In the middle of a foam-bodied drone, the electronics need a flat floor that also ties the belly's stiffening walls together.

Datum: x forward from the front support, y 0 on the centre line.
- Supports: foam walls 5 mm thick at y ±33, running fore and aft, and cross walls at x 0 and x -80.5; tops level. A key 5 x 50 mm rises from the front one.
- Room, seen from above: a carbon tube ends it at x -161.5, the camera's holder at x 3.6; 129 mm wide.
- Power board: 60 x 90 mm at x -120.5, on four M3 spacers at 51 x 81 mm, screwed from below.
- Autopilot, 81.5 x 50 mm, on a soft pad at x -45.5. Two radios, up to 53 x 26 mm, beside it at y ±41.
- Landing: up to 353 N comes up through the walls.
- 300 a year.

One flat plate can carry the power board, autopilot and radios and brace the foam walls, so this is laser-cut plywood, 3 mm thick. It is varnished against damp, except on the glue faces.

It measures 162.5 x 112 mm, which fills the length between tube and camera holder and leaves over 8 mm to each side wall. The width comes from the radios: at y ±41 and 26 mm wide they reach y ±54, and the tray's edge is at ±56.

Glued along the two long walls and the cross walls, it joins their tops, so they cannot fold sideways when a landing pushes up through them. A notch at the front fits over the key and sets its position.

Four 3.4 mm holes match the board's spacers. A 64 x 50 mm window lies under the board and a 52 x 24 mm slot under the autopilot's pad; both leave the screw holes and the long edges whole.

The model, in CadQuery:

```python
"""Equipment tray. Here the front support is at x 498.5, not at 0; z 0 is the tray's underside."""

import cadquery as cq

TRAY_PLY = 3
FIT_PLAY = 0.4
FORMER_T = 6
TRAY_HALF = 56
TRAY_BACK_X = 338
TRAY_KEY_W = 50
PAD_SLOT = (52, 24)
BOARD_WINDOW = (64, 50)
CAMERA_SIZE = (58, 102, 36)
CAMERA_X = 533
CRADLE_WALL = 1.6
CRADLE_PLAY = 0.3
AUTOPILOT_X = 453
BOARD_X = 378
BOARD_HOLES = (51, 81)
M3_CLEAR = 3.4
SIDES = (1, -1)
CRADLE_HALF = CAMERA_SIZE[0] / 2 + CRADLE_PLAY + CRADLE_WALL
CAMERA_FORMER_X = [CAMERA_X + s * (CRADLE_HALF + 0.6 + FORMER_T / 2) for s in (-1, 1)]


def spacer_places():
    return [(BOARD_X + i * BOARD_HOLES[0] / 2, j * BOARD_HOLES[1] / 2) for i in SIDES for j in SIDES]


def tray_notch(x):
    """Takes the key that stands on the former at x."""
    return (
        cq.Workplane("XY")
        .center(x, 0)
        .rect(FORMER_T - 1 + 2 * FIT_PLAY, TRAY_KEY_W + 2 * FIT_PLAY)
        .extrude(TRAY_PLY)
    )


def rounded_plate(x, length, width, radius):
    return (
        cq.Workplane("XY")
        .center(x, 0)
        .rect(length, width)
        .extrude(TRAY_PLY)
        .edges("|Z")
        .fillet(radius)
    )


front = CAMERA_FORMER_X[0] + 2
pad_slot = cq.Workplane("XY").center(AUTOPILOT_X, 0).slot2D(*PAD_SLOT).extrude(TRAY_PLY)
spacer_holes = cq.Workplane("XY").pushPoints(spacer_places()).circle(M3_CLEAR / 2).extrude(TRAY_PLY)

result = (
    rounded_plate((TRAY_BACK_X + front) / 2, front - TRAY_BACK_X, 2 * TRAY_HALF, 3)
    .cut(tray_notch(CAMERA_FORMER_X[0]))
    .cut(rounded_plate(BOARD_X, *BOARD_WINDOW, 8))
    .cut(pad_slot)
    .cut(spacer_holes)
)
```
